- Long side wall of a drone's cargo bay; it hangs the bay from the frame and guides a carton.
- Datum: the belly door's pivot axis, at the bay's mid-length; x toward the tail, z up.
- Corner blocks, 10 mm square: M3 screws at x ±212.8, z 19 and 184.5.
- Frame hangers: M3 screws at (−142.2, 86.4), (−145, 102.2), (184.9, 160.4) and (187.7, 144.6).
- Carton guides: strips 8 × 170 mm, glued on upright at x ±118, centred at z 105.5.
- The door's drive pin swings past the tail end, at x 218, z 40.
- The opening door's outer edge swings up to z 9, about 5 mm outside the wall.
- Load: about 100 N, half the bay and its 5.5 kg cargo in a 3 g landing.
- Weight is critical. 200 a year.

Screw positions in one plane and a load of only 100 N point to flat sheet. I laser-cut the wall from 0.8 mm 5052 and anodise it. It is 435.6 mm long, to cover the corner blocks at both ends, and runs from z 15, above the door's swinging edge, to z 200.5.

Eight windows, 66 × 76 mm with 8 mm corners, remove about half the sheet, and the mass falls from 173 to 88 g. They sit on a grid that leaves 12 mm strips between neighbours. Two places in the grid stay solid, because the hanger screws are there. The outer columns stand a little further off, which leaves 17 mm strips for the 8 mm guides.

A notch in the tail edge, 4 mm deep and 12 mm high, lets the door's pin swing past. The screw holes are 3.4 mm.

CAD program (OpenSCAD, mm):

```openscad
// Bay side, drawn flat: x toward the tail, y up.
//
// The origin lies 20 mm toward the tail from the bay's mid-length, and 145.5 mm above the door's pivot axis.

$fn = 96;

ARM_Z = 388;
POD_Z = 410;
POD_PITCH = 10;
CLEAR_3 = 3.4;
BAY_X = -20;
BAY_L = 414;
BAY_TOP = 55;
WALL_T = 0.8;
BAR = 10;
CORNER_L = 40;
HANGER_X = [-170, 165];
HANGER_Z = [-8, 8];
DOOR_PIVOT = [162, -145.5];
CORNER_HOLES = [5, 24, 34];  // pivot, side wall, end wall
CORNER_Z = DOOR_PIVOT[1] - CORNER_HOLES[0];
DOOR_ARM = 40;
SIDES = [1, -1];  // here the bay's tail and nose ends
CORNER_X = [for (s = SIDES) BAY_X + s * (BAY_L / 2 + WALL_T + BAR / 2)];
CORNER_LEVELS = [CORNER_Z, BAY_TOP - CORNER_L];

module rounded_rectangle(width, height, r) {
    offset(r = r)
        square([width - 2 * r, height - 2 * r], center = true);
}

module side_wall_holes() {
    for (x = CORNER_X, z = CORNER_LEVELS)
        translate([x, z + CORNER_HOLES[1]])
            circle(d = CLEAR_3);
}

// the hangers stand upright, the pod is pitched
module hanger_holes() {
    rotate(POD_PITCH)
        for (x = HANGER_X, z = HANGER_Z)
            translate([x, ARM_Z + z - POD_Z])
                circle(d = CLEAR_3);
}

module windows() {
    places = concat(
        [for (x = [-78, 0, 78], z = [-83, 5]) [BAY_X + x, z]],
        [[BAY_X - 161, 5], [BAY_X + 161, -83]]
    );
    for (p = places)
        translate(p)
            rounded_rectangle(66, 76, 8);
}

module bay_side() {
    low = DOOR_PIVOT[1] + 15;
    linear_extrude(height = WALL_T)
        difference() {
            translate([BAY_X, (BAY_TOP + low) / 2])
                rounded_rectangle(BAY_L + 2 * (WALL_T + BAR), BAY_TOP - low, 2);
            windows();
            translate([CORNER_X[0] + BAR / 2, DOOR_PIVOT[1] + DOOR_ARM])
                rounded_rectangle(8, 12, 2);  // the door pin swings through
            side_wall_holes();
            hanger_holes();
        }
}

bay_side();
```
